The middle of a pool robot's top needs a cover round the water outlet. It holds the outlet duct and ties together the two lid frames in front and behind, and no fixings may show from above.

Distances are from the pump axis, and depths from the top of the crown. The crown has 550 mm radius fore and aft and 1,090 mm sideways. Neighbours meet the part 81 mm out on all four sides; on one side the neighbour has a slot, 24 mm wide with a round end, that runs to 115 mm; the corners of its mouth are rounded to 4 mm. The duct has a 74 mm bore and an 80 mm rim, 5 mm down. Its three ears are 15 mm down, on a 48 mm radius at 30, 150 and 270 degrees. The frames' tabs are 27.5 mm down, with holes 55 mm sideways and 73 mm fore and aft. Full sun and pool water; 10,000 a year.

Everything hangs from below, so the top stays free of screw heads. Seven bosses reach down from the skin: four, about 20 mm long, to the frames' tabs, and three shorter ones to the duct's ears. They take 3 x 10 screws in 2.5 mm pilots. The pilots stop 2.3 mm under the outer surface.

The skin is 3 mm of ASA, for the sun, and stands back 0.2 mm from the seam lines; the neighbours at the sides do the same, which leaves 0.4 mm between them. A tongue fills the slot on one side; it carries a shallow dimple.

Round the outlet the skin thickens into a ring that sits on the duct's rim, so little water escapes sideways under the deck. From there the opening flares from 74 to about 82 mm. The mould's parting follows the crown, and the gate is on an edge that a lid frame hides.

The model, in FreeCAD:

```python
"""Deck. X is sideways, with the tongue at -X, and Y is fore and aft, both from the pump axis; Z is up from the pool floor, 279.5 mm below the top of the crown."""

import math

import FreeCAD as App
import Part
from FreeCAD import Vector

WALL, THIN, DRAFT = 3, 2.5, 0.75
SEAM = 0.2  # each piece stands this far back from a seam line
SIDES = (1, -1)
PILOT = 0.8  # of a thread-forming screw's diameter
TOP_Z, TOP_RADII = 279.5, (550, 1090)
DECK_Y = 81
DECK_X = 81
OUTLET_D = 82
DUCT_D = 74
GRILLE_Z = 274.5
DUCT_EAR_R, DUCT_EAR_Z, DUCT_EARS = 48, 262, (30, 150, 270)
TONGUE_X, TONGUE_W, TONGUE_HOLE = 103, 24, 8
DECK_SCREW_X, DECK_SCREW_Y, GUTTER_Z = (55, 110), 73, 252


def lean(height, draft=DRAFT):
    return height * math.tan(math.radians(draft))


def peg(at, length, d, draft=DRAFT):
    """A boss, pin or hole that is d across at its start and narrows by its draft."""
    return Part.makeCone(d / 2, d / 2 - lean(length, draft), length, Vector(*at))


def polar(r, angle):
    return r * math.cos(math.radians(angle)), r * math.sin(math.radians(angle))


def top_arc(inset):
    """The fore and aft arc of the crown, at x = 0."""
    r, reach, z = TOP_RADII[0] - inset, 230, TOP_Z - inset
    sag = r - math.sqrt(r**2 - reach**2)
    return Vector(0, -reach, z - sag), Vector(0, 0, z), Vector(0, reach, z - sag)


def crown(thickness):
    """The crowned skin: an arc along Y, revolved across X."""
    outer, inner = top_arc(0), top_arc(thickness)
    section = Part.Face(Part.Wire([
        Part.Arc(*outer).toShape(),
        Part.makeLine(outer[2], inner[2]),
        Part.Arc(*reversed(inner)).toShape(),
        Part.makeLine(inner[0], outer[0]),
    ]))
    centre, along = Vector(0, 0, TOP_Z - TOP_RADII[1]), Vector(0, 1, 0)
    swing = math.degrees(270 / TOP_RADII[1])
    return section.rotated(centre, along, -swing).revolve(centre, along, 2 * swing)


def top_z(x, y):
    return TOP_Z - x**2 / (2 * TOP_RADII[1]) - y**2 / (2 * TOP_RADII[0])


def tongue_plan(z, grow):
    """The outline of the deck and its tongue at height z."""
    tip, half = -TONGUE_X - TONGUE_W / 2, TONGUE_W / 2
    root_r, tip_r = 4, half - 0.5
    x, y = DECK_X + grow, DECK_Y + grow
    path = [[Vector(u, v, z)] for u, v in ((-x, -y), (x, -y), (x, y), (-x, y))]
    # centre, radius and angles of each rounded corner
    for u, v, r, angles in (
        (-DECK_X - root_r, half + root_r, root_r - grow, (360, 315, 270)),
        (tip + tip_r, half - tip_r, tip_r + grow, (90, 135, 180)),
        (tip + tip_r, tip_r - half, tip_r + grow, (180, 225, 270)),
        (-DECK_X - root_r, -half - root_r, root_r - grow, (90, 45, 0)),
    ):
        path.append([Vector(u, v, z) + Vector(*polar(r, a), 0) for a in angles])
    edges = []
    for a, b in zip(path, path[1:] + path[:1]):
        if len(a) == 3:
            edges.append(Part.Arc(*a).toShape())
        edges.append(Part.makeLine(a[-1], b[0]))
    return Part.Wire(edges)


def deck_share():
    """The tapered block that bounds the deck."""
    top, height = TOP_Z + 1, 22
    return Part.makeLoft([tongue_plan(top, -SEAM), tongue_plan(top - height, -SEAM - lean(height, 1))], True, True)


def deck_bosses(places):
    """Screw bosses that hang from the deck's skin, given as (x, y, foot), and their pilots."""
    tall = [top_z(x, y) - z for x, y, z in places]
    return [peg(at, h - 1.5, 6.2, -DRAFT) for at, h in zip(places, tall)], [peg(at, h - 2.3, 3 * PILOT + 0.1, 0.55) for at, h in zip(places, tall)]


places = [(x, s * DECK_SCREW_Y, GUTTER_Z) for x in (DECK_SCREW_X[0], -DECK_SCREW_X[0]) for s in SIDES]
bosses, pilots = deck_bosses(places + [(*polar(DUCT_EAR_R, a), DUCT_EAR_Z + THIN) for a in DUCT_EARS])
well = Vector(-TONGUE_X, 0, top_z(TONGUE_X, 0))

part = deck_share().common(crown(WALL))

# outlet
part = part.fuse(peg((0, 0, GRILLE_Z), 2.6, DUCT_D + 7, -20))
part = part.cut(Part.makeCylinder(DUCT_D / 2, 1.6, Vector(0, 0, GRILLE_Z - 1)))
part = part.cut(Part.makeCone(DUCT_D / 2, OUTLET_D / 2 + 1, TOP_Z - GRILLE_Z - 0.6, Vector(0, 0, GRILLE_Z + 0.6)))

# finger well in the tongue
part = part.fuse(Part.makeCone(4.5, 6.5, 3.5, well + Vector(0, 0, -5.5)))
part = part.cut(Part.makeCone(2.5, TONGUE_HOLE / 2 + 0.5, 4.3, well + Vector(0, 0, -3.3)))

part = part.multiFuse(bosses)
for pilot in pilots:
    part = part.cut(pilot)

result = part.removeSplitter()
Part.show(result)
```
